Design the recess that carries syringe and liquid parts behind the tower's front. x is from the syringe axis, z from the recess floor, y rearward from its back wall.

- Front window: x -29 to 74, z 0 to 152, corners R10; sheet at y -38, side wall at x 74.
- Roof z 167, M3 screws at x -21.5 and 33.5, y 14. M4 studs on the front sheet: x -45, z 15 and 135.
- Manifold, centre z 137: dowels 3 mm at (-24, 134.5), (31, 144); M3 at (-22.5, 128.5), (29, 134). Behind it: valves 32 x 24, barbs (±21.5, 143), sensor (21.5, 130).
- Roller, M4: (-15, 90). Tube sensors at 45 degrees: (32, 96), (53, 98).
- Syringe drive behind: M4 at x ±15, dowels x 0 and 32, z 67.5; 200 N peak along the syringe, y -12. Its 23 mm carriage passes the wall, reaches forward to y -22 and sinks 62 mm. Below it, a 56 mm drip funnel at x 0, y -7.
- Valve tray, glued to the back of the wall: x -29 to 31, its floor's top at z 117.5; it drains into the recess.
- On the back of the front sheet, for the door: steel disc 12 mm at (-44, 62), reed switch 5 x 14 at (-44, 79).
- Lead of the recess's light, through the wall: (64, 148).

Bleach, alcohol. 300 yearly.

One block holds everything in line, because manifold and syringe drive must share an axis. PVC bears bleach and alcohol and mills well. The recess is cut from the front; ledge, flange and windows from the back.

The back wall is 10 mm thick. A jammed syringe pushes 200 N, 22 mm in front of the drive's mounting face: 4.4 N m, or about 5 MPa where the windows leave 55 mm of wall. The drive's screws sit in 5 mm counterbores, leaving 5 mm of PVC under their heads.

The carriage gets a 25 mm slot, 1 mm free on each side, which runs on through the floor. A leak falls out there as well. A 4 mm weep hole high in the wall lets liquid from behind the manifold into the recess.

A rear ledge at the top takes the roof screws. A 6 mm flange on the left, with a notch in its middle, takes the studs in 6 mm holes, so the roof screws set the position. The right side stays open to the side wall, with 0.3 mm of gap.

The model, in CadQuery:

```python
"""Bay block. The white bay: it carries manifold and roller in front, and the tube sensors and the syringe drive behind.

The origin is the whole product's: the brief's zero lies at x 109, y 122, z 120, and the axes run the same way."""

from math import cos, radians, sin
import cadquery as cq

PITCH = {2: 0.4, 2.5: 0.45, 3: 0.5, 4: 0.7, 5: 0.8, 6.35: 0.907}  # 6.35 is 1/4-28 UNF
CORE = {2: 1.6, 2.5: 2.05, 3: 2.5, 4: 3.3, 5: 4.2, 6.35: 5.5}
CLEAR = {2: 2.4, 3: 3.4, 4: 4.5, 5: 5.5}
SIDES = (-1, 1)
PRESS = 0.02  # reamed holes are this much under their dowels
SLIP = 0.05  # play of a dowel in the piece that it locates
DOWEL_D, DOWEL_GRIP = 3, 6
WIDTH = 370
HEIGHT = 289
HALF = WIDTH / 2
DECK = 100
TOWER = 82
SHEET = 2
BEND_R = 10
INSIDE = HALF - SHEET


def polar(r, angle, centre=(0, 0)):
    return centre[0] + r * cos(radians(angle)), centre[1] + r * sin(radians(angle))


BAY_X, BAY_Z, BAY_WALL, BAY_R = 80, (120, 272), 122, 10
BAY_FRONT, BAY_BACK, BAY_LEDGE = TOWER + SHEET, 132, (142, 274)
BLOCK_X, BLOCK_Z = (72, INSIDE - 0.3), (112, HEIGHT - SHEET)
TOP_SCREWS = [(87.5, 136), (142.5, 136)]
BAY_FLANGE_X, BAY_FLANGE_T, BAY_NOTCH, BAY_STUDS, BAY_STUD_HOLE = 56, 6, (165, 217), [(64, 135), (64, 255)], 6  # bolted to the tower's front
TRAY_Z = (235.5, 244)
TRAY_FLOOR = 2
WEEP_D, WEEP_X = 4, 130  # drains the valves' tray into the bay
SYRINGE = (109, 110)
SLOT_TOP, SLOT_WIDTH, SLOT_FRONT = 163, 25, 98.5
HEAD_SCREWS = [(s * 15, 187.5) for s in SIDES]
HEAD_DOWELS = [(x, HEAD_SCREWS[0][1]) for x in (0, 32)]
HEAD_SINK = 5
ROLLER = (94, 210)
LIQUID_SENSORS, PRONG, PRONG_GAP = [(141, 216), (162, 218)], (9, 5), 5
SENSOR_EAR = -10
TUBE_SLOT_OFFSET = 15
BAY_LIGHT_HOLE = (173, 268)
MANIFOLD_Z = 257
MANIFOLD_SCREWS = [(-22.5, -8.5), (29, -3)]
MANIFOLD_DOWELS = [(-24, -2.5), (31, 7)]
GAUGE = (21.5, -7)
BARBS = [(s * 21.5, 6) for s in SIDES]


def slab(x, y, z):
    """A box between three pairs of coordinates."""
    return cq.Workplane(origin=(x[0], y[0], z[0])).box(x[1] - x[0], y[1] - y[0], z[1] - z[0], centered=False)


def at_y(y, centre=(0, 0)):
    """Workplane seen from the front: u is x, v is z, and it extrudes toward the front."""
    return cq.Workplane("XZ", origin=(centre[0], y, centre[1]))


LIQUID_SENSOR_SCREWS = [polar(SENSOR_EAR, 45, c) for c in LIQUID_SENSORS]

x, wall = SYRINGE[0], BAY_BACK - BAY_WALL
block = (
    cq.Workplane("YZ", origin=(BLOCK_X[0], 0, 0))
    .polyline([(BAY_FRONT, BLOCK_Z[0]), (BAY_BACK, BLOCK_Z[0]), (BAY_BACK, BAY_LEDGE[1]), BAY_LEDGE, (BAY_LEDGE[0], BLOCK_Z[1]), (BAY_FRONT + BEND_R, BLOCK_Z[1]),
               (BAY_FRONT + BEND_R, BLOCK_Z[1] - BEND_R), (BAY_FRONT, BLOCK_Z[1] - BEND_R)])
    .close()
    .extrude(BLOCK_X[1] - BLOCK_X[0])
)

# flange and its notch
edge, flange_y = BLOCK_X[0], (BAY_FRONT, BAY_FRONT + BAY_FLANGE_T)
block = block.union(slab((BAY_FLANGE_X, edge), flange_y, (BLOCK_Z[0], BLOCK_Z[1] - BEND_R)))
block = block.cut(slab((0, edge), flange_y, BAY_NOTCH).edges("|Y and >X").fillet(10.5))

# bay
block = block.cut(slab((BAY_X, HALF + 1), (TOWER, BAY_WALL), BAY_Z).edges("|Y and <X").fillet(BAY_R))

# syringe slot
left, right = x - SLOT_WIDTH / 2, x + SLOT_WIDTH / 2
block = block.cut(slab((left, right), (BAY_WALL, BAY_BACK), (DECK, SLOT_TOP + 1)).edges("|Y and >Z").fillet(2.5))
block = block.cut(slab((left, right), (SLOT_FRONT, BAY_WALL), (DECK, BAY_Z[0])))

# manifold window, with room for barbs and gauge
manifold = at_y(BAY_BACK, (x, MANIFOLD_Z))
block = (
    block.cut(manifold.rect(35, 26).extrude(wall).edges("|Y").fillet(2.5))
    .cut(at_y(BAY_BACK, (x, MANIFOLD_Z + BARBS[0][1])).slot2D(2 * BARBS[1][0] + 10, 10).extrude(wall))
    .cut(at_y(BAY_BACK, (x + GAUGE[0] / 2, MANIFOLD_Z + GAUGE[1])).slot2D(GAUGE[0] + 10, 10).extrude(wall))
)

# liquid sensors' prongs and tubes
for centre in LIQUID_SENSORS:
    for s in SIDES:
        prong = (
            at_y(BAY_BACK, centre)
            .transformed(rotate=(0, 0, 45))
            .center(0, s * (PRONG_GAP + PRONG[1]) / 2)
            .rect(PRONG[0] + 0.4, PRONG[1] + 0.4)
            .extrude(wall)
            .edges("|Y")
            .fillet(1.7)
        )
        block = block.cut(prong)
    tube = at_y(BAY_BACK, centre).transformed(rotate=(0, 0, 45)).center(TUBE_SLOT_OFFSET, 0).slot2D(14, 5).extrude(wall)
    block = block.cut(tube)

# holes from the front
block = (
    block.copyWorkplane(at_y(BAY_WALL, (x, 0)))
    .pushPoints(HEAD_SCREWS)
    .cboreHole(CLEAR[4], 9.5, HEAD_SINK, wall)
    .copyWorkplane(at_y(BAY_WALL, (x, MANIFOLD_Z)))
    .pushPoints(MANIFOLD_DOWELS)
    .hole(DOWEL_D - PRESS, wall)
    .copyWorkplane(at_y(BAY_FRONT))
    .pushPoints(BAY_STUDS)
    .hole(BAY_STUD_HOLE, BAY_FLANGE_T)
    .copyWorkplane(at_y(BAY_WALL))
    .pushPoints([(WEEP_X, TRAY_Z[0] + TRAY_FLOOR + WEEP_D / 2)])
    .hole(WEEP_D, wall)
    .copyWorkplane(at_y(BAY_WALL))
    .pushPoints([BAY_LIGHT_HOLE])
    .hole(4.5, wall)
    .copyWorkplane(at_y(BAY_WALL))
    .pushPoints([ROLLER])
    .hole(4, wall)
    .copyWorkplane(at_y(BAY_WALL, (x, MANIFOLD_Z)))
    .pushPoints(MANIFOLD_SCREWS)
    .hole(3, wall)
)

# holes from behind; blind threads are drilled three pitches deeper
block = (
    block.copyWorkplane(at_y(BAY_BACK, (x, 0)))
    .pushPoints(HEAD_DOWELS)
    .circle((DOWEL_D + SLIP) / 2)
    .cutBlind(DOWEL_GRIP + 1)
    .copyWorkplane(at_y(BAY_BACK))
    .pushPoints(LIQUID_SENSOR_SCREWS)
    .circle(CORE[3] / 2)
    .cutBlind(7 + 3 * PITCH[3])
    .copyWorkplane(at_y(BAY_BACK))
    .pushPoints(LIQUID_SENSOR_SCREWS)
    .circle(3 / 2)
    .cutBlind(7)
)

# holes from above
block = (
    block.copyWorkplane(cq.Workplane("XY", origin=(0, 0, BLOCK_Z[1])))
    .pushPoints(TOP_SCREWS)
    .hole(3, BLOCK_Z[1] - BAY_LEDGE[1])
)

result = block
```
